- Two of these stand on a floor-cleaning robot's floor plate and hold the top of the actuator that lifts its scrub deck.
- Datum: y forward from the rear axle, z up from the floor. Plate top: z 300. The towers' inner faces stand 40 mm apart, astride the actuator.
- The actuator's top pin carries a plastic shoe in each tower: 22 high, 16 wide, 8 thick, corners R3. The pin must slide straight up from y 340, z 455 by 45 mm, so that the deck follows the floor.
- A spring beside each tower pulls the pin down. Its lower end hangs on an M6 screw at y 378, z 322, with up to 540 N.
- The actuator can push up with 1,650 N at its peak, shared by both towers.
- Room: y 245 to 410, up to z 590.
- Needed: 400 a year.

The tower is a guide and an anchor in one, and all its features lie in one plane. So it is a flat S235 plate, laser cut and welded upright to the floor plate.

It is 8 mm thick, to match the shoe. The slot is 16.4 wide and 67.1 long: the shoe's 22, its 45 of travel and a little play. Its corners are R2, inside the shoe's R3, so the shoe seats on flats.

The top is at z 518, which leaves a 7 mm bridge over the slot. If the actuator drives the shoe against it, each bridge takes 825 N: 825 x 16.4 / 8 = 1,690 N mm on 65 mm³, about 26 MPa.

The foot is 117 mm long and the head 34. The taper gives a long weld where the moment is largest. The spring's screw hole is tapped M6 in a jig, through the full 8 mm. Powder coating follows after welding.

CAD program (CadQuery, mm):

```python
"""Ram tower."""

from math import atan2, cos, degrees, radians, sin
import cadquery as cq

FLOOR_Z = 300
LUG_T = 8
DECK_FLOAT = 45
SHOE = (22, 16, 3)
DECK_RAM = ((340, 455), (340, 125))
SPRING_LEAN = 16
SPRING_L = 104
TAB_REACH = 17

SPRING_FOOT = (
    DECK_RAM[0][0] + (SPRING_L + 2 * TAB_REACH) * sin(radians(SPRING_LEAN)),
    DECK_RAM[0][1] - (SPRING_L + 2 * TAB_REACH) * cos(radians(SPRING_LEAN)),
)


def float_slot(ram, travel):
    """The slot for a shoe of an actuator's upper pin, in line with the actuator."""
    (top_y, top_z), (foot_y, foot_z) = ram
    length, width, corner = SHOE
    way = atan2(top_z - foot_z, top_y - foot_y)
    return (
        cq.Workplane("YZ")
        .transformed(
            offset=(top_y + cos(way) * travel / 2, top_z + sin(way) * travel / 2, 0),
            rotate=(0, 0, degrees(way)),
        )
        .rect(length + travel + 0.1, width + 0.4)
        .extrude(LUG_T)
        .edges("|X")
        .fillet(corner - 1)
    )


y, z = DECK_RAM[0]
top = z + DECK_FLOAT + 18

# A flat piece that stands along the robot
lug = (
    cq.Workplane("YZ")
    .polyline([(y - 55, FLOOR_Z), (y + 62, FLOOR_Z), (y + 17, top), (y - 17, top)])
    .close()
    .extrude(LUG_T)
    .edges("|X and >Z")
    .fillet(14)
)
spring_hole = cq.Workplane("YZ").moveTo(*SPRING_FOOT).circle(6 / 2).extrude(LUG_T)

result = lug.cut(float_slot(DECK_RAM, DECK_FLOAT)).cut(spring_hole)
```
